A toothed belt on a robot's forearm is tensioned by shifting its servo motor 3 mm either way from the middle; this part carries the motor and is clamped to a fixed steel plate. Taking the motor's axis as datum, the motor has an 80 mm pilot, 4 mm high, and a 10 mm flange, 96 mm square, with four M6 x 16 screws on a 100 mm circle at 45° to the travel. The plate has M6 threads at ±34 mm along the travel and ±56 mm across it. Another motor's mount stands 55 mm from the axis along the travel. The belt pulls with up to 450 N and the motor's peak torque is 11 Nm. Yearly need: 600.

Flat steel does the whole job, so the slide is laser cut from 7.94 mm S235 and tapped. The motor screws reach 6 mm into the plate, one diameter, which is enough in steel.

Four slots, 14 x 8 mm, let the M6 clamping screws shift 4 mm each way, one more than the belt needs. The width along the travel is 100 mm. Even at the slots' end the edge lies 54 mm from the datum, 1 mm short of the neighbouring mount. Across the travel the slide is 136 mm, which leaves 8 mm of metal outside the slots.

The pilot hole is 80.3 mm, as cut. A closer bore would gain nothing, because the belt's tension sets the motor's place anyway.

The part in CadQuery (millimetres):

```python
"""Motor slide."""

import cadquery as cq

WRIST_MOTOR_PILOT = 80
WRIST_MOTOR_CIRCLE = 100
MOTOR_PLATE = 7.94
BELT_TAKE_UP = 3  # each way

slots = (
    cq.Workplane("XY")
    .rarray(68, 112, 2, 2)
    .rect(8 + 2 * BELT_TAKE_UP, 8)
    .extrude(MOTOR_PLATE)
    .edges("|Z")
    .fillet(3)
)

result = (
    cq.Workplane("XY")
    .box(100, 136, MOTOR_PLATE, centered=(True, True, False))
    .edges("|Z")
    .fillet(6)
    .cut(slots)
    .faces(">Z")
    .workplane(origin=(0, 0, 0))
    .hole(WRIST_MOTOR_PILOT + 0.3)
    .faces(">Z")
    .workplane(origin=(0, 0, 0))
    .polarArray(WRIST_MOTOR_CIRCLE / 2, 45, 360, 4)
    .hole(6)
)
```
